We need the upper deck of a six-rotor aircraft's body. It closes the body 30 mm above the lower deck and takes its share of each arm's bending: 7 N m at full thrust, which compresses this deck.

From the centre, x left and y aft: six hinge blocks, 24 mm radially by 30 mm, stand at 60° steps from +x, centred 78 mm out at 0° and 180° and 116 mm out elsewhere, with M3 threads 16 x 24 mm apart. Spacers with M3 threads stand at (±57, ±16). Four rubber dampers at (±25, ±40) have 6.5 mm necks and 1.5 mm grooves. A regulator board sits at (0, −103) on M3 bolts, 30.5 mm square; its output lead dives below between y −65 and −85.

Controller leads drop at x ±31 and ±40, within 8 mm of the x axis. Arm plugs lie below at x ±30 to ±43, y 0 and ±32, and must be reachable. A 2 mm key passes near (±27, −100). Yearly need: 300.

Thrust puts at most 7,000 / 30 = 230 N of compression into this deck at each arm. The dampers' grooves set the thickness at 1.5 mm, and G10 routes cleanly from sheet at that gauge. Buckling between the openings is the thing to test.

The outline is 180 x 245 mm, with corners cut flush with the hinge blocks at 128 mm. Two 24 x 22 mm windows at x ±36 pass the controller's leads and open onto the side arms' plugs. Four larger side windows start at x ±44, 1 mm outboard of the corner arms' plugs, so fingers get at their leads first.

Five 3 mm slots fan out at each end, and the front middle one takes the regulator's output lead. Of the 4.2 mm holes near the ends, the pair at (±26, −100) passes the key, slightly tilted. A 12 mm square opening lies over each hinge block.

CAD program (FreeCAD, mm):

```python
"""Top plate."""

import FreeCAD as App
import Part
from FreeCAD import Vector
import math

M3_CLEAR = 3.2
PLATE_W, PLATE_L, CORNER_R, CORNER_W = 180, 245, 128, 35
TOP_T = 1.5
SIDE_WINDOW = [(44, 25), (79, 25), (76.5, 60), (72, 89), (44, 40)]
WIRE_WINDOW, WIRE_WINDOW_X = (24, 22), 36
FAN_START, FAN_W, FAN_SLOTS = 65, 3, [(60, 93), (75, 99), (90, 111), (105, 99), (120, 93)]  # direction, outer end
END_HOLE_D, END_HOLES = 4.2, [(27.5, 111.5), (34.5, 111.5), (41.5, 111.5), (26, 100)]
SPARE_HOLES = [(3.5, 36), (15, 36)]
STANDOFF_AT = (57, 16)
ARM_COUNT = 6
BLOCK_L = 24
BLOCK_SCREWS = (16, 24)
HINGE_PEEP = 12
DAMPERS = (50, 80)
DAMPER_NECK = 6.5
REGULATOR_Y = -103
REGULATOR_HOLES = 30.5
ARMS = range(ARM_COUNT)
SIDES = (-1, 1)
PITCH = 360 / ARM_COUNT
IS_SIDE = [k % 3 == 0 for k in ARMS]
EDGE = [PLATE_W / 2 if side else CORNER_R for side in IS_SIDE]
ORIGIN, X, Y, Z = Vector(0, 0, 0), Vector(1, 0, 0), Vector(0, 1, 0), Vector(0, 0, 1)


def polar(r, angle, about=(0, 0)):
    return about[0] + r * math.cos(math.radians(angle)), about[1] + r * math.sin(math.radians(angle))


def turned(point, angle):
    return polar(point[1], angle + 90, polar(point[0], angle))


def quartered(points):
    return [(sx * x, sy * y) for x, y in points for sx in SIDES for sy in SIDES]


def grid(size, about=(0, 0)):
    return [(about[0] + x, about[1] + y) for x, y in quartered([(size[0] / 2, size[1] / 2)])]


BLOCK_HOLES = grid(BLOCK_SCREWS, (-BLOCK_L / 2, 0))
FRAME_HOLES = [turned((EDGE[k] + x, y), k * PITCH) for k in ARMS for x, y in BLOCK_HOLES] + quartered([STANDOFF_AT])


def line(a, b):
    return Part.LineSegment(Vector(*a), Vector(*b)).toShape()


def arc(a, b, c):
    return Part.Arc(Vector(*a), Vector(*b), Vector(*c)).toShape()


def sheet(wire):
    return Part.Face(wire).extrude(Vector(0, 0, TOP_T))


def round_corners(shape, radius):
    return shape.makeFillet(radius, [e for e in shape.Edges if e.BoundBox.ZLength > TOP_T / 2])


def plate_outline():
    side, end = (turned((CORNER_R, s * CORNER_W / 2), PITCH) for s in SIDES)
    edges = []
    for s in SIDES:
        a, b = (s * side[0], s * side[1]), (s * end[0], s * end[1])
        c, d = (-b[0], b[1]), (-a[0], a[1])
        edges.append(arc((a[0], -a[1]), (s * PLATE_W / 2, 0), a))
        edges.append(line(a, b))
        edges.append(arc(b, (0, s * PLATE_L / 2), c))
        edges.append(line(c, d))
    return Part.Wire(edges)


def rounded_window(width, length, radius, x):
    box = Part.makeBox(width, length, TOP_T, Vector(x - width / 2, -length / 2, 0))
    return round_corners(box, radius)


def fan_slot(end):
    r = FAN_W / 2
    a, b = FAN_START + r, end - r
    return sheet(Part.Wire([
        line((a, -r), (b, -r)),
        arc((b, -r), (end, 0), (b, r)),
        line((b, r), (a, r)),
        arc((a, r), (FAN_START, 0), (a, -r)),
    ]))


def holes(diameter, points):
    return [Part.makeCylinder(diameter / 2, 3 * TOP_T, Vector(x, y, -TOP_T)) for x, y in points]


plate = sheet(plate_outline())

window = sheet(Part.makePolygon([Vector(*p) for p in SIDE_WINDOW + SIDE_WINDOW[:1]]))
window = round_corners(window, 4)
windows = [window, window.mirror(ORIGIN, X)]
windows += [w.mirror(ORIGIN, Y) for w in windows]

windows += [rounded_window(*WIRE_WINDOW, 3, s * WIRE_WINDOW_X) for s in SIDES]
for angle, end in FAN_SLOTS:
    for turn in (angle, angle + 180):
        windows.append(fan_slot(end).rotated(ORIGIN, Z, turn))
for k in ARMS:
    peep = rounded_window(HINGE_PEEP, HINGE_PEEP, 3, EDGE[k] - BLOCK_L / 2)
    windows.append(peep.rotated(ORIGIN, Z, k * PITCH))
plate = plate.cut(windows)

regulator = grid((REGULATOR_HOLES, REGULATOR_HOLES), (0, REGULATOR_Y))
drills = holes(M3_CLEAR, FRAME_HOLES + quartered(SPARE_HOLES) + regulator)
drills += holes(END_HOLE_D, quartered(END_HOLES))
drills += holes(DAMPER_NECK, grid(DAMPERS))
plate = plate.cut(drills)

result = plate
Part.show(result)
```
